- Carries a drone's propeller and motor bell in two bearings.
- Datum: the rotor's axis; z up from the motor's mounting face.
- Bearings 6001 (12 x 28 x 8 mm) at z = 6 to 14 and 23 to 31, with a spacer between their inner rings.
- The fixed motor base ends level with the upper bearing, at z = 31.
- The bell's aluminium cap lies from z = 37 to 43 with a 12 mm hole. The propeller's hub sits on it and has a 12 mm centring bore, 3.5 deep.
- Four M4 screws on a 20 x 20 mm square come down through hub and cap.
- A washer and an M5 screw close the lower end and bear on the lower inner ring.
- Load: 190 N of lift. The drive torque goes from bell to hub directly. Up to 4,000 rpm.
- Rain and dust.
- 600 a year.

With the torque passing outside it, the shaft only has to centre, hold the lift and stay true. So its shape follows the faces it must locate. I turn it from 420 stainless, harden it and grind the 12 mm journal; this steel resists rain and still hardens enough for bearings to be fitted and drawn without scoring it.

There are 6 mm between base and cap for everything that joins shaft and bell. A collar of 16 mm, 1 mm high, rests on the upper bearing's inner ring alone. Above it a flange of 37 mm, 5 mm thick, clears the fixed base by that millimetre and is tapped for the four hub screws. One set of screws thus clamps hub, cap and flange together.

No grinding wheel can leave a sharp corner between journal and collar, and the bearing's ring clears a radius of only 0.3 mm there. So the journal has a relief groove beside the collar, 1 mm wide and 0.2 mm deep, with its corners rounded to 0.15 mm. The wheel runs out in it, and the ring seats on the collar's face.

A spigot of 11.96 mm goes on through the cap and 3 mm beyond, and centres both. The lower end stops at z = 6.3, short of the bearing's face, so the washer pulls on the ring and not on the shaft. Lift then reaches the lower bearing through it.

The part in build123d (millimetres):

```python
"""Rotor shaft."""

from typing import NamedTuple
from build123d import *

UP, DOWN = (0, 0, 1), (0, 0, -1)
PITCH = {2.5: 0.45, 3: 0.5, 4: 0.7, 5: 0.8, 6: 1.0}  # ISO metric coarse


class Bore(NamedTuple):
    """A drilled hole. With a thread's length, d is the thread's size; ream marks a reamed hole, lead_in is the chamfer at its mouth."""

    at: tuple
    along: tuple
    d: float
    depth: float
    thread: float = 0
    ream: bool = False
    lead_in: float = 0


def tapped(at, along, size, thread, blind=True):
    return Bore(at, along, size, thread + 3 * PITCH[size] * blind, thread)


def corners(x, y):
    return [(x, y), (-x, y), (-x, -y), (x, -y)]


SHAFT_D = 12
BEARING_W = 8
BEARING_Z = (6, 23)
BASE_TOP = BEARING_Z[1] + BEARING_W
CAP_TOP = 43
VENT_TOP = 37
HUB_SCREWS = corners(10, 10)
SHAFT_END, SHAFT_FLANGE_R, SHAFT_FLANGE_Z, ABUTMENT_R, SHAFT_PILOT = BEARING_Z[0] + 0.3, 18.5, 32, 8, 3
RELIEF_W, RELIEF_R, RELIEF_FILLET = 1, SHAFT_D / 2 - 0.2, 0.15  # the grinding wheel runs out here, so the bearing's ring seats on the collar
SHAFT_OUTSIDE = [(SHAFT_D / 2 - 0.5, SHAFT_END), (SHAFT_D / 2, SHAFT_END + 0.5), (SHAFT_D / 2, BASE_TOP - RELIEF_W), (RELIEF_R, BASE_TOP - RELIEF_W),
                 (RELIEF_R, BASE_TOP), (ABUTMENT_R, BASE_TOP), (ABUTMENT_R, SHAFT_FLANGE_Z),
                 (SHAFT_FLANGE_R, SHAFT_FLANGE_Z), (SHAFT_FLANGE_R, VENT_TOP), (SHAFT_D / 2 - 0.02, VENT_TOP),
                 (SHAFT_D / 2 - 0.02, CAP_TOP + SHAFT_PILOT - 0.5), (SHAFT_D / 2 - 0.5, CAP_TOP + SHAFT_PILOT)]
SHAFT_THREAD = tapped((0, 0, SHAFT_END), UP, 5, 9.5)
SHAFT_BORES = [tapped((x, y, VENT_TOP), DOWN, 4, VENT_TOP - SHAFT_FLANGE_Z, False) for x, y in HUB_SCREWS]
FLOOR = (Align.CENTER, Align.CENTER, Align.MIN)
CUT = Mode.SUBTRACT


def drill(bores):
    """Holes of one size are cut as one pattern."""
    for d, depth, thread in dict.fromkeys((bore.d, bore.depth, bore.thread) for bore in bores):
        with Locations(*(Plane(bore.at, z_dir=bore.along) for bore in bores if (bore.d, bore.depth, bore.thread) == (d, depth, thread))):
            if thread:
                Cylinder(d / 2, thread, align=FLOOR, mode=CUT)
            if depth > thread:
                Cylinder((d - (PITCH[d] if thread else 0)) / 2, depth, align=FLOOR, mode=CUT)
    for bore in bores:
        if bore.lead_in:
            with Locations(Plane(bore.at, z_dir=bore.along)):
                Cone(bore.d / 2 + bore.lead_in, bore.d / 2, bore.lead_in, align=FLOOR, mode=CUT)


def half_section(outside, inside=None, axis=Axis.Z):
    """The sketch that a turned piece is revolved from; points are (radius, place along the axis)."""
    points = [*outside, *(inside or [(0, outside[0][1]), (0, outside[-1][1])])[::-1]]
    with BuildSketch(Plane.XZ) as sketch:
        Polygon(*(p if axis == Axis.Z else p[::-1] for p in points), align=None)
    return sketch.sketch


with BuildPart() as shaft:
    revolve(half_section(SHAFT_OUTSIDE), Axis.Z)
    fillet(shaft.edges().filter_by(GeomType.CIRCLE).filter_by(lambda e: abs(e.radius - RELIEF_R) < 0.01), RELIEF_FILLET)
    drill([SHAFT_THREAD, *SHAFT_BORES])

result = shaft.part
```
